A rod keeps a palletizing robot's gripper level. At each end its spherical rod end must be held beside a cast eye, without play, by the pin to be designed here.

- Measure from the eye's outer face. The eye has a 30 mm bore, 35 mm long, in a boss about 60 mm across, with four M4 threads on a 46 mm circle.
- Next comes a support washer, 28 x 40 x 2 mm, against the eye's inner face.
- Then the rod end's ball: 28 mm bore, 35 mm wide, ending at 72 mm. The ball must not turn or slide on the pin.
- Load: 4.6 kN across the pin at the ball's middle, reversing at each cycle.
- The rod must come off for service without disturbing the eye.
- 300 a year, for a dusty hall.

Play here would show as a nodding gripper, so ball, washer and eye are clamped into one stack. The pin is a little short at both steps. Its 30 mm part ends 1 mm inside the eye, and its end lies 0.5 mm inside the ball. An M12 screw with a thick washer then squeezes the stack and not the pin. To hold 4.6 kN by friction of 0.15 takes 4.6 / 0.15 = 31 kN, so the screw is tightened to about 40 kN. The washer bridges the ball's 28 mm bore, and a common large one, 3 mm thick, would bow through the 0.5 mm gap and rest on the pin. It must be a hardened one, 13 x 35 x 5 mm (DIN 6340).

The head, 58 x 4 mm, bears on the eye's outer face and is held by four countersunk M4 screws. Taking out the M12 alone frees the rod, while the pin stays.

The load acts 20.5 mm from the step: 4.6 kN x 20.5 mm = 94 N m, or 94,000 / 2155 = 44 MPa in the 28 mm section. The threaded hole ends before that point. The screw's pull of 40 kN adds 40,000 / 616 = 65 MPa there, which makes 109 MPa. The hardened steel yields at about 650 MPa.

The pin is turned from 42CrMo4 bar, hardened, and ground to 0.03 mm under both bores, so that it slides in by hand. Grinding would leave a plain corner under the head round by about 0.5 mm, and on the edge of the eye's bore that would hold the head up to 0.4 mm off the eye. So a relief is cut there, DIN 509 F0.6 x 0.3. It goes 0.3 mm into the pin and 0.2 mm into the head, and ends at 33.6 mm across, well inside the M4 holes.

The part in FreeCAD (millimetres):

```python
"""Rod pin, one at each end of the rod. Z = 0 is the eye's outer face, and Z points toward the ball. Its end screw clamps ball, washer and eye."""

import FreeCAD as App
import Part
from FreeCAD import Vector
from math import cos, radians, sin, sqrt, tan

PITCH = {3: 0.5, 4: 0.7, 5: 0.8, 6: 1, 8: 1.25, 10: 1.5, 12: 1.75, 16: 2, 20: 2.5}
CLEARANCE = {3: 3.4, 4: 4.5, 5: 5.5, 6: 6.6, 8: 9, 10: 11, 12: 13.5, 16: 17.5}
TAP_DRILL = {3: 2.5, 4: 3.3, 5: 4.2, 6: 5, 8: 6.8, 10: 8.5, 12: 10.2, 16: 14, 20: 17.5}
COUNTERSINK = 2.24              # ISO 10642: head across, in diameters
SHIM = 0.5


def polar(r, angle):
    return r * cos(radians(angle)), r * sin(radians(angle))


def ring(d, count, start=0):
    return [polar(d / 2, start + 360 * k / count) for k in range(count)]


def up(z):
    return App.Placement(Vector(0, 0, z), App.Rotation())


def down(z):
    return App.Placement(Vector(0, 0, z), App.Rotation(Vector(1, 0, 0), 180))


CRANK_BEARING, CRANK_BEARING_Z = (190, 216, 13), 60.5   # bearings in the upper eye's casting; they set CRANK_TOP, the eye's inner face. FRONT_BOSS_Z is its outer face
CRANK_TOP = CRANK_BEARING_Z + 2 * CRANK_BEARING[2] + SHIM
FRONT_BOSS_Z = 52
CAP_D, CAP_T, CAP_SCREWS = 58, 4, ring(46, 4)
ROD_END = (28, 66, 35, 25, 103)                         # PHS 28: bore, eye, ball width, eye width, length
ROD_SPACER = (28, 40, 2)                                # DIN 988, between boss and ball
PIN_D = 30
RELIEF = (0.6, 0.3, 2.5, 0.2, 2.1)                      # DIN 509 F0.6 x 0.3: corner radius; depth and length on the pin; depth and reach on the head


def outline(profile):
    return Part.makePolygon([Vector(r, 0, z) for r, z in profile])


def turned(wire):
    """A solid of revolution about Z from a closed wire in the XZ plane."""
    return Part.Face(wire).revolve(Vector(0, 0, 0), Vector(0, 0, 1), 360)


def holes(plane, spots, mouth, r, depth, point=140):
    """Like holes that enter a face; the plane's Z points out of the metal."""
    profile = [(0, 0), *mouth, (r, -depth), (0, -depth - r / tan(radians(point / 2))), (0, 0)]
    tool = turned(outline(profile))
    return [tool.transformed((App.Placement(Vector(x, y, 0), App.Rotation()) * plane).toMatrix()) for x, y in spots]


def tapped(plane, spots, m, thread):
    r = TAP_DRILL[m] / 2
    mouth = [(m / 2, 0), (m / 2, -thread), (r, -thread)]
    return holes(plane, spots, mouth, r, thread + 3 * PITCH[m])


def countersunk(plane, spots, m, depth):
    r, head = CLEARANCE[m] / 2, COUNTERSINK * m / 2
    return holes(plane, spots, [(head, 0), (r, r - head)], r, depth)


def stepped(steps, z0=0, edge=0.5):
    """The outline of a shaft from (diameter, length) steps, with every outer edge broken."""
    profile, z = [], z0
    for k, (d, length) in enumerate(steps):
        rises = k == 0 or steps[k - 1][0] < d
        falls = k == len(steps) - 1 or steps[k + 1][0] < d
        profile += [(d / 2 - edge, z), (d / 2, z + edge)] if rises else [(d / 2, z)]
        z += length
        profile += [(d / 2, z - edge), (d / 2 - edge, z)] if falls else [(d / 2, z)]
    return profile


def shaft(steps, z0=0, edge=0.5):
    profile = stepped(steps, z0, edge)
    return turned(outline([(0, z0), *profile, (0, profile[-1][1]), (0, z0)]))


def relief(d):
    """What is cut from the corner between a ground shaft and the shoulder on z = 0; it runs out past both surfaces."""
    corner, depth, length, sunk, reach = RELIEF
    root, side, face = d / 2 - depth, depth / tan(radians(15)), sunk / tan(radians(8))
    sides = outline([
        (root + corner, -sunk),
        (root + reach - face, -sunk),
        (root + reach + face, sunk),
        (d / 2 + depth, length + side),
        (root, length - side),
        (root, corner - sunk),
    ])
    inset = corner * (1 - sqrt(0.5))
    arc = Part.Arc(
        Vector(root, 0, corner - sunk),
        Vector(root + inset, 0, inset - sunk),
        Vector(root + corner, 0, -sunk),
    )
    return turned(Part.Wire(sides.Edges + [arc.toShape()]))


SLIP = 0.03                     # clearance of a pin in its eye, taken off the pin
ROD_PIN = [(CAP_D, CAP_T), (PIN_D - SLIP, CRANK_TOP - FRONT_BOSS_Z - 1), (ROD_END[0] - SLIP, ROD_SPACER[2] + ROD_END[2] + 0.5)]
PIN_HEAD_HOLES = countersunk(down(-CAP_T), CAP_SCREWS, 4, CAP_T)
ROD_PIN_END = tapped(up(sum(l for d, l in ROD_PIN[1:])), [(0, 0)], 12, 24)

pin = shaft(ROD_PIN, -CAP_T)
pin = pin.cut(relief(ROD_PIN[1][0]))                    # so that the head meets the eye's face
for hole in PIN_HEAD_HOLES + ROD_PIN_END:
    pin = pin.cut(hole)

result = pin
Part.show(result)
```
